Behind each of two rotator stands, a hood covers the cables, and on the driven stand the motor too. Two identical halves meet on the centre line, one turned half round. This is one half.

- Hood: 710 mm wide outside, top at 1,180 mm above the floor, 560 mm deep. It stands on a plate whose top is at 25 mm, and is welded to the stand's rear wall.
- A removable door closes the rear end. Three M6 screws hold it on each side, at heights of 150, 600 and 1,050 mm, 25 mm in from the end.
- Each half carries two M16 eye bolts, 285 mm from the centre line and 400 mm apart. The bare stand weighs about 500 kg, and two eyes may carry nearly all of it: 2.5 kN each.
- Each half has a handle with M8 screws 132 mm apart.
- Yearly need: 40.

Lifting sets the thickness. An eye bolt stands 64 mm from the side wall's inner face, so 2.5 kN bends the top by 160 Nm. Spread over about 160 mm of 6 mm sheet, that is near 165 MPa, below the 235 MPa yield of mild steel.

One fold with a 10 mm inside radius joins side and top, so that edge needs no weld. The sheet is cut by laser, folded, then drilled and tapped.

The door needs three threads at the rear, but I tap three at both ends. The same piece, turned half round, then serves as left or right half. The M6 threads are cut straight into the 6 mm wall, one diameter deep, so the door needs no loose nuts. Eye bolts and handle pass through plain holes, since the top can be reached from below through the door.

The part in CadQuery (millimetres):

```python
"""Stand hood."""

import cadquery as cq

CLEAR = {3: 3.4, 4: 4.5, 5: 5.5, 6: 6.6, 8: 9, 10: 11, 12: 13.5, 16: 17.5, 20: 22, 24: 25}


def grid(xs, ys):
    return [(x, y) for x in xs for y in ys]


def both(size):
    return -size, size


STAND_W = 750
STAND_SHEET = 6
STAND_FOOT, HOOD_L, HOOD_Z = (950, 850, 25), 560, 1180
EYE_BOLT_AT, DOOR_SCREWS = (285, 0), (150, 600, 1050)
HANDLE_AT = (205, 115)
HANDLE_SCREWS = grid(both(66), [0])


def moved(points, x=0, y=0):
    return [(u + x, v + y) for u, v in points]


HOOD_HALF = STAND_W / 2 - 20
BEND_INNER = 10
BEND_OUTER = BEND_INNER + STAND_SHEET
DOOR_IN = 25
EYE_BOLT_Y = both(200)


def make_stand_hood():
    # sheet bent along y
    hood = (
        cq.Workplane("XZ")
        .moveTo(HOOD_HALF, STAND_FOOT[2])
        .lineTo(HOOD_HALF, HOOD_Z - BEND_OUTER)
        .tangentArcPoint((-BEND_OUTER, BEND_OUTER))
        .lineTo(0, HOOD_Z)
        .lineTo(0, HOOD_Z - STAND_SHEET)
        .lineTo(HOOD_HALF - BEND_OUTER, HOOD_Z - STAND_SHEET)
        .tangentArcPoint((BEND_INNER, -BEND_INNER))
        .lineTo(HOOD_HALF - STAND_SHEET, STAND_FOOT[2])
        .close()
        .extrude(HOOD_L / 2, both=True)
    )

    # door screws
    hood = (
        hood.copyWorkplane(cq.Workplane("YZ", origin=(HOOD_HALF, 0, 0)))
        .pushPoints(grid(both(HOOD_L / 2 - DOOR_IN), DOOR_SCREWS))
        .hole(6, 9)
    )

    # eye bolts
    top = cq.Workplane("XY", origin=(0, 0, HOOD_Z))
    hood = (
        hood.copyWorkplane(top)
        .pushPoints(grid(EYE_BOLT_AT[:1], EYE_BOLT_Y))
        .hole(CLEAR[16], 7)
    )

    # handle
    return (
        hood.copyWorkplane(top)
        .pushPoints(moved(HANDLE_SCREWS, *HANDLE_AT))
        .hole(CLEAR[8], 7)
    )


result = make_stand_hood()
```
